This housing carries a belt reducer that swings to press its pinion into a rack. From the pinion's axis and the underside: the motor's axis is at x 94.65 and slides 2 mm each way; the large pulley is 100 mm across its flange, the small one 36; the belt runs from z 16 to 36. A 6003 bearing sits at z 2 to 12, and a lid with the second bearing closes the top at z 40. Shoulder screws of 10 mm stand at y ±70, and ribs at y ±86.5. A 16 mm spring pushes along y at x 112, z 20, from either side. On two of the three drives a screw head 6 mm high stands below, at x -45 and y 32.5 or -32.5. The teeth are helical and push with 880 N along the rack, 340 N away from it and 310 N up or down the pinion's axis. Make 180 a year.

Both bearings must line up while the housing swings, so I mill a stiff tray from 6061. The bearing seat, pivot hole and dowel holes are finished in one holding; two 6 mm dowels then bring the lid's bearing into line.

The belt room has radii of 52 and 24 mm, which clears the large flange by 2 mm and the sliding small one by 4. The wall round the belt room is 5 mm at its thinnest. The 12 mm floor holds the bearing on a 2 mm shoulder.

One ear takes bushes for the pivot. The other has a 12.5 mm hole round its 10 mm screw, which lets the pinion back off about 0.6 mm and no further. The ears end at 83 mm, inside the ribs. A spring pocket on each side lets one housing serve all three drives. Two 7 mm deep pockets below clear the screw head on whichever side it stands.

The model, in FreeCAD:

```python
"""Reducer housing."""

import math
import FreeCAD as App
import Part
from FreeCAD import Vector

HG25 = dict(w=23, h=22, hole=7, sink=(11, 9), block=(48, 84, 40), steel=58, under=5.5, bolts=(35, 35), thread=(6, 8))
PINION_TEETH = 24
TOOTH_PITCH = 5
PINION_R = PINION_TEETH * TOOTH_PITCH / (2 * math.pi)
BELT_CENTRES = 94.65
B6003 = (17, 22.8, 35, 10)
SEAT_6003 = (B6003[2] - 0.02, B6003[3])  # N7
THRUST_WASHER = (10.2, 20, 1.5)
PIVOT_BUSH = (10, 12, 15)
COARSE = {3: 0.5, 4: 0.7, 5: 0.8, 6: 1, 8: 1.25, 10: 1.5, 20: 2.5}
Y_RAIL_X = 1243
Y_RACK_X = 1286.5
Y_BLOCK_Y = (-150, 50)
HOUSING_X = (-57, 141)
HOUSING_W = 114
HOUSING_H = 40
HOUSING_FLOOR = 12
BELT_ROOM = (52, 24)
SHOULDER_T = 2
SHOULDER_D = 30
EAR_Y = 70
EAR_R = 13
EAR_SINK = (23, THRUST_WASHER[2] + 0.05)
FLOAT_D = 12.5
LID_SCREWS = [(x, s * y) for x, y in ((-46, 46), (85, 49.5)) for s in (-1, 1)]
LID_DOWEL = (6, 20)
LID_DOWELS = [(45, -49), (45, 49)]
LID_DOWEL_TIGHT = 5.98
SPRING_X = 112
SPRING_Z = 20
SPRING_Y = 37
SPRING_D = 16
UP = Vector(0, 0, 1)
DOWN = Vector(0, 0, -1)
SIDES = (1, -1)


def span(size, middle=0):
    return middle - size / 2, middle + size / 2


def corners(width, depth, x=0, y=0):
    return [(a, b) for a in span(width, x) for b in span(depth, y)]


def holes(out, points, d, depth, sink=None):
    """Holes into the face that looks along out; sink is a counterbore's diameter and depth."""
    tools = []
    for p in points:
        tools.append(Part.makeCylinder(d / 2, depth, Vector(p), out * -1))
        if sink:
            tools.append(Part.makeCylinder(sink[0] / 2, sink[1], Vector(p), out * -1))
    return tools


def blind(out, points, d, depth):
    """Drilled holes that end in the drill's point."""
    tips = [Part.makeCone(d / 2, 0, 0.3 * d, Vector(p) - out * depth, out * -1) for p in points]
    return holes(out, points, d, depth) + tips


def tapped(out, points, d, depth):
    """Blind threads, drilled three pitches deeper."""
    return blind(out, points, round(d - COARSE[d], 1), depth + 3 * COARSE[d]) + holes(out, points, d, depth)


def seat(out, point, d, depth, lead=0.5):
    """A bore with a lead-in."""
    return holes(out, [point], d, depth) + [Part.makeCone(d / 2 + lead, d / 2, lead, Vector(point), out * -1)]


def belt_shape(big, small):
    """The outline round two circles on the pinion's and the motor's axis."""
    sin = (big - small) / BELT_CENTRES
    cos = math.sqrt(1 - sin * sin)
    a, b = Vector(big * sin, big * cos, 0), Vector(BELT_CENTRES + small * sin, small * cos, 0)
    a2, b2 = Vector(a.x, -a.y, 0), Vector(b.x, -b.y, 0)
    return Part.Face(Part.Wire([
        Part.Arc(a, Vector(-big, 0, 0), a2).toShape(),
        Part.LineSegment(a2, b2).toShape(),
        Part.Arc(b2, Vector(BELT_CENTRES + small, 0, 0), b).toShape(),
        Part.LineSegment(b, a).toShape(),
    ]))


Y_BLOCK_BOLTS = [p for y in Y_BLOCK_Y for p in corners(*HG25["bolts"], Y_RAIL_X, y)]
Y_PINION_X = Y_RACK_X + PINION_R

part = Part.makeBox(HOUSING_X[1] - HOUSING_X[0], HOUSING_W, HOUSING_H, Vector(HOUSING_X[0], -HOUSING_W / 2, 0))
part = part.makeFillet(8, [e for e in part.Edges if e.BoundBox.ZLength > HOUSING_H - 1])

ears = Part.Face(Part.Wire([
    Part.Arc(Vector(EAR_R, EAR_Y, 0), Vector(0, EAR_Y + EAR_R, 0), Vector(-EAR_R, EAR_Y, 0)).toShape(),
    Part.LineSegment(Vector(-EAR_R, EAR_Y, 0), Vector(-EAR_R, -EAR_Y, 0)).toShape(),
    Part.Arc(Vector(-EAR_R, -EAR_Y, 0), Vector(0, -EAR_Y - EAR_R, 0), Vector(EAR_R, -EAR_Y, 0)).toShape(),
    Part.LineSegment(Vector(EAR_R, -EAR_Y, 0), Vector(EAR_R, EAR_Y, 0)).toShape(),
]))
part = part.fuse(ears.extrude(UP * HOUSING_H)).removeSplitter()
part = part.makeFillet(11, [
    e for e in part.Edges
    if abs(abs(e.CenterOfMass.x) - EAR_R) < 0.01 and abs(abs(e.CenterOfMass.y) - HOUSING_W / 2) < 0.01
])

belt_room = belt_shape(*BELT_ROOM).translated(Vector(0, 0, HOUSING_FLOOR))
tools = [belt_room.extrude(UP * HOUSING_H)]
tools += seat(UP, (0, 0, HOUSING_FLOOR), *SEAT_6003)
tools.append(Part.makeCylinder(SHOULDER_D / 2, SHOULDER_T))
tools += holes(UP, [(0, EAR_Y, HOUSING_H)], PIVOT_BUSH[1], HOUSING_H, EAR_SINK)
tools += holes(UP, [(0, -EAR_Y, HOUSING_H)], FLOAT_D, HOUSING_H, EAR_SINK)  # this ear floats under its screw's head
tools += tapped(UP, [(*p, HOUSING_H) for p in LID_SCREWS], 6, 15)
tools += blind(UP, [(*p, HOUSING_H) for p in LID_DOWELS], LID_DOWEL[0] - 0.2, LID_DOWEL[1] / 2 + 2)
tools += holes(UP, [(*p, HOUSING_H) for p in LID_DOWELS], LID_DOWEL_TIGHT, LID_DOWEL[1] / 2)
tools += holes(DOWN, [(Y_BLOCK_BOLTS[6][0] - Y_PINION_X, s * Y_BLOCK_BOLTS[6][1], 0) for s in SIDES], 19, 7)  # over a block screw's head
for s in SIDES:
    tools += blind(Vector(0, s, 0), [(SPRING_X, s * HOUSING_W / 2, SPRING_Z)], SPRING_D + 1, HOUSING_W / 2 - SPRING_Y - 0.3)

for tool in tools:
    part = part.cut(tool)

result = part.removeSplitter()
Part.show(result)
```
